A small drone's camera turns by hand between two cheeks. Yours is the front half of its housing; the rear half is glued to it at the pivot plane.

Datum: the pivot's middle, x along the pivot, z the way the lens looks. The camera's body is 6 × 6 mm and reaches from z 0 to 3.3; its lens barrel, 5.8 mm across, goes on to z 7. The rear half brings two lips, 0.8 mm deep, that fill a space 8.1 × 6.9 mm.

The cheeks stand 11 mm apart. Each has a 3.2 mm bearing, open to x ±8.9, and a rubber ring of 3 mm bore at x ±7.2. The cheeks' front edges are at z 4.5. Turned down by 90°, the housing must stop against a face 4.7 mm from the pivot.

The lens stands at the craft's outermost surface, so a wall may push it back with 39 N. We build 100,000 a year.

The stop face fixes the height: 4.7 mm either side of the pivot, 9.4 mm in all. A width of 10.6 mm leaves 0.2 mm to each cheek. The front face lies flush with the cheeks at z 4.5, and a round barrel, 8.4 mm across, goes on to z 7 so that its 1.1 mm wall protects the lens's edge.

Inside, a pocket of 8.2 × 7 mm takes the camera with the rear half's lips beside it, and a 6 mm bore centres the lens.

The trunnions are 3 mm across and split along their middle, half on each shell. That lets this part leave a two-part mould, injection moulded in ABS, without a slide. A 39 N push puts 19.5 N on each, about 0.7 mm from the housing. Even a half-round alone sees only about 20 MPa, and the glued pair sees less.

The part in CadQuery (millimetres):

```python
"""Head front. The head's shells and the camera are built about the pivot, and look along +z."""

import cadquery as cq

DRAFT = 0.7
SMALL_WALL = 1.2
POD_Y = (-94.5, -62.5)
POD_WALL = SMALL_WALL
PIVOT_Y = -90
HEAD_W, HEAD_H, BARREL_D, BARREL_Y = 10.6, 9.4, 8.4, -97
TRUNNION_D = 3
TRUNNION_X = 8.4
LENS_RING_D = 5.8
CAMERA_BODY = (6, 3.3)

face, tip = PIVOT_Y - POD_Y[0], PIVOT_Y - BARREL_Y

barrel = (
    cq.Workplane("XY")
    .workplane(offset=face - 0.5)
    .circle(BARREL_D / 2)
    .extrude(tip - face + 0.5, taper=2)
)

half_trunnions = (
    cq.Workplane("YZ")
    .moveTo(-TRUNNION_D / 2, 0)
    .threePointArc((0, TRUNNION_D / 2), (TRUNNION_D / 2, 0))
    .close()
    .extrude(TRUNNION_X, both=True)
)

camera_room = (
    cq.Workplane("XY")
    .rect(HEAD_W - 2 * POD_WALL, HEAD_H - 2 * POD_WALL)
    .extrude(CAMERA_BODY[1] + 0.1, taper=DRAFT)
)

lens_hole = (
    cq.Workplane("XY")
    .workplane(offset=CAMERA_BODY[1])
    .circle((LENS_RING_D + 0.2) / 2)
    .extrude(tip - CAMERA_BODY[1], taper=DRAFT)
)

front = (
    cq.Workplane("XY")
    .rect(HEAD_W, HEAD_H)
    .extrude(face, taper=DRAFT)
    .faces(">Z")
    .edges()
    .chamfer(0.4)
    .union(barrel)
    .faces(">Z")
    .edges()
    .fillet(0.4)
    .union(half_trunnions)
    .cut(camera_room)
    .cut(lens_hole)
)

result = front
```
